- Front end of a weatherproof camera pod; holds the window. Each robot has a left and a right pod, and one part should serve both. Datum: lens axis; y runs backward from the pod's tilt axis, mm.
- Slides into a tube of 74 × 88 inside with 11 mm corner radii, and is bonded there. The tube is cut back below, so the nose is partly exposed.
- M3 countersunk screws come through one side wall of the tube only, at y = -28, z = ±24. That wall is on the right in the left pod and on the left in the other.
- Window: 54 across, 2.5 thick, glass or germanium, bedded in sealant.
- Lens: up to 44 across, its front at y = -76. The camera's body, up to 50 × 60, starts at y = -66 and goes in from behind.
- Rain, dust, sun. 120 a year.

This is a deep cup with a window in its floor. It is hollowed from a block of 6061 and anodised: the exposed part stands weather, and the window gets a flat, true seat.

Outside it measures 73.7 × 87.7 mm, 0.15 mm clear of the tube on each side for the bond. It runs from y = -83 to -22. The walls are 3 mm, leaving 67.7 × 81.7 mm inside for the camera.

The front is 5 mm thick, because the seat takes 3 mm of it. The seat is 54.2 mm across. Behind it a 48 mm aperture clears the 44 mm lens and leaves a ledge 3.1 mm wide for the sealant. The window ends 0.5 mm below the front face, so the metal takes the knocks.

The M3 holes are tapped in both side walls, though each pod uses only one pair. One pair would also serve both pods, since the nose can be turned half a turn about the lens axis. The second pair lets it go in either way up, so that it can't be bonded in with its holes on the wrong side.

The model, in FreeCAD:

```python
"""Camera nose."""

import math
import FreeCAD as App
import Part
from FreeCAD import Vector

CAMERA_W = 80
CAMERA_H = 94
CAMERA_R = 14
CAMERA_WALL = 3
CAMERA_FRONT = -83
NOSE_BACK = -22
SLEEVE_END = 71
NOSE_WALL, NOSE_FRONT, NOSE_CORNER, WINDOW_D, WINDOW_T, APERTURE = 3, 5, 9, 54, 2.5, 48
BACK_SPIGOT = 9
SLEEVE_SCREWS = [(y, z) for y in (NOSE_BACK - 6, SLEEVE_END - BACK_SPIGOT / 2) for z in (-24, 24)]


def rounded_block(width, height, radius, front, back):
    """A block from front to back along y, its four long edges rounded."""
    block = Part.makeBox(width, back - front, height, Vector(-width / 2, front, -height / 2))
    long_edges = [e for e in block.Edges if e.BoundBox.YLength > (back - front) / 2 and abs(e.Length - (back - front)) < 1e-6
                  and e.BoundBox.XLength < 0.01 and e.BoundBox.ZLength < 0.01]
    return block.makeFillet(radius, long_edges)


def sideways(points, x):
    """Places (y, z) on the face at x: holes and shanks go toward the middle."""
    return [(Vector(x, y, z), Vector(-math.copysign(1, x), 0, 0)) for y, z in points]


def drill(shape, places, d, depth):
    return shape.cut([Part.makeCylinder(d / 2, depth, point, way) for point, way in places])


depth, front = CAMERA_WALL + 0.15, [(Vector(0, CAMERA_FRONT, 0), Vector(0, 1, 0))]

nose = rounded_block(CAMERA_W - 2 * depth, CAMERA_H - 2 * depth, max(CAMERA_R - depth, 6.5), CAMERA_FRONT, NOSE_BACK)
nose = nose.makeChamfer(1.5, [e for e in nose.Edges if abs(e.CenterOfMass.y - CAMERA_FRONT) < 0.01])
nose = nose.cut(rounded_block(CAMERA_W - 2 * (depth + NOSE_WALL), CAMERA_H - 2 * (depth + NOSE_WALL), NOSE_CORNER, CAMERA_FRONT + NOSE_FRONT, NOSE_BACK))
nose = drill(nose, front, WINDOW_D + 0.2, WINDOW_T + 0.5)
nose = drill(nose, front, APERTURE, NOSE_FRONT)
nose = drill(nose, [p for side in (1, -1) for p in sideways(SLEEVE_SCREWS[:2], side * (CAMERA_W / 2 - depth))], 3, NOSE_WALL)

result = nose.removeSplitter()
Part.show(result)
```
